The lid of an outdoor robot is also its load platform: 500 N of equipment anywhere on it, rain outside, electronics below, 200 a year. From its centre and underside, it closes a 570 × 288 mm opening, held by M5 screws at x 0 and ±238, y ±159 and at x ±300, y ±111, and squeezes a foam strip 7 mm wide and 5 mm thick by a third along a line at x ±290.5, y ±149.5. Equipment bolts on with M4 in two groups centred at x −272 and −134, each with points at −35 and +35, y ±42 and at 0, y ±102, while two 15 mm square slotted rails, 357 mm between centres, are held to its long edges by M3 screws every 120 mm from x −240 to 240, at a height of 8.5 mm.

Blind M4 threads from above and M3 threads in the edges need depth, so thin sheet is out. I mill 6061-T6 plate, 15 mm thick and 640 × 342 mm, the width that puts the rails 357 mm apart.

Solid it would be needlessly heavy. Pockets from below leave a 3 mm skin and 10 mm ribs, and two ribs on each side run along y 42 and 102, right under the M4 points. If one bare 10 × 15 mm rib took 500 N in the middle of the 288 mm span, it would see 36 N m on 375 mm³, or 96 MPa.

The M4 holes are drilled 11 mm deep and stay blind, so no water gets through. The M3 holes stop 7 mm in, because near x ±240 a deck screw's hole begins 9 mm from the edge. The foam lies in a groove 9 mm wide and 3.4 mm deep, so metal meets metal and the groove sets the squeeze. Screw holes are 6 mm, with play for nuts placed by welding.

The model, in FreeCAD:

```python
"""Deck."""

import FreeCAD as App
import Part
from FreeCAD import Vector

TOP_Z = 385
DECK_L, DECK_W, DECK_T, DECK_SKIN, DECK_R = 640, 342, 15, 3, 2
DECK_SCREWS = [(x, j * 159) for x in (-238, 0, 238) for j in (-1, 1)] + [(i * 300, j * 111) for i in (-1, 1) for j in (-1, 1)]
PAYLOAD_X, PAYLOAD_STEP, PAYLOAD_INNER, PAYLOAD_OUTER = (-272, -134), 35, 42, 102
PAYLOAD_HOLES = [(x + dx, j * y) for x in PAYLOAD_X for dx, y in ((-PAYLOAD_STEP, PAYLOAD_INNER), (0, PAYLOAD_OUTER), (PAYLOAD_STEP, PAYLOAD_INNER)) for j in (-1, 1)]
RIB_W, POCKET_R, POCKET_L, POCKET_Y = 10, 7, 182, 143
POCKET_XS = [k * (POCKET_L + RIB_W) for k in (-1, 0, 1)]
POCKET_ROWS = [(-PAYLOAD_INNER + RIB_W / 2, PAYLOAD_INNER - RIB_W / 2), (PAYLOAD_INNER + RIB_W / 2, PAYLOAD_OUTER - RIB_W / 2), (PAYLOAD_OUTER + RIB_W / 2, POCKET_Y)]
SEAL_X, SEAL_Y, SEAL_R = 290.5, 149.5, 15  # middle line of the deck gasket
GROOVE_W = 9
GROOVE_DEPTH = 3.4
RAIL_Z, RAIL_HOLES = TOP_Z + 8.5, [k * 120 for k in range(-2, 3)]  # water drains under the rails
WIDE = {5: 6, 6: 7}  # clearance holes over nuts and studs that are placed by welding
TAP_DRILL = {3: 2.5, 4: 3.3, 5: 4.2, 6: 5, 8: 6.8}
PAYLOAD_TAP = (8, 11)
RAIL_TAP = (6, 7)
EDGE_BREAK = 0.3  # on the deck's four upright corners


def rounded_block(length, width, radius, height, x=0, y=0):
    """Block on z = 0, centred on (x, y), with rounded upright edges."""
    block = Part.makeBox(length, width, height, Vector(x - length / 2, y - width / 2, 0))
    upright = [e for e in block.Edges if abs(e.CenterOfMass.z - height / 2) < 1e-4]
    return block.makeFillet(radius, upright)


def drilled(d, places):
    return [Part.makeCylinder(d / 2, DECK_T + 2, Vector(x, y, -1)) for x, y in places]


def tapped(d, places, thread, depth):
    """Blind threads that go in from each place, along its direction."""
    holes = []
    for point, direction in places:
        wide = Part.makeCylinder(d / 2, thread, point, direction)
        holes.append(wide.fuse(Part.makeCylinder(TAP_DRILL[d] / 2, depth, point, direction)))
    return holes


def gasket_line(width, height):
    outer = rounded_block(2 * SEAL_X + width, 2 * SEAL_Y + width, SEAL_R + width / 2, height)
    inner = rounded_block(2 * SEAL_X - width, 2 * SEAL_Y - width, SEAL_R - width / 2, height)
    return outer.cut(inner)


deck = Part.makeBox(DECK_L, DECK_W, DECK_T, Vector(-DECK_L / 2, -DECK_W / 2, 0))
top_ends = [e for e in deck.Edges if abs(e.CenterOfMass.z - DECK_T) < 1e-4 and abs(abs(e.CenterOfMass.x) - DECK_L / 2) < 1e-4]
deck = deck.makeFillet(DECK_R, top_ends)

hx, hy, c = DECK_L / 2, DECK_W / 2, EDGE_BREAK
corners = [(hx, -hy + c), (hx, hy - c), (hx - c, hy), (-hx + c, hy), (-hx, hy - c), (-hx, -hy + c), (-hx + c, -hy), (hx - c, -hy)]
outline = Part.makePolygon([Vector(x, y, 0) for x, y in corners + corners[:1]])
deck = deck.common(Part.Face(outline).extrude(Vector(0, 0, DECK_T)))

pockets = []  # ribs under the payload holes
for low, high in POCKET_ROWS:
    middle = (low + high) / 2
    for y in {middle, -middle}:
        pockets += [rounded_block(POCKET_L, high - low, POCKET_R, DECK_T - DECK_SKIN, x, y) for x in POCKET_XS]
deck = deck.cut(pockets)
deck = deck.cut(gasket_line(GROOVE_W, GROOVE_DEPTH))
deck = deck.cut(drilled(WIDE[5], DECK_SCREWS))
deck = deck.cut(tapped(4, [(Vector(x, y, DECK_T), Vector(0, 0, -1)) for x, y in PAYLOAD_HOLES], *PAYLOAD_TAP))
deck = deck.cut(tapped(3, [(Vector(x, j * DECK_W / 2, RAIL_Z - TOP_Z), Vector(0, -j, 0)) for x in RAIL_HOLES for j in (-1, 1)], *RAIL_TAP))

result = deck.removeSplitter()
Part.show(result)
```
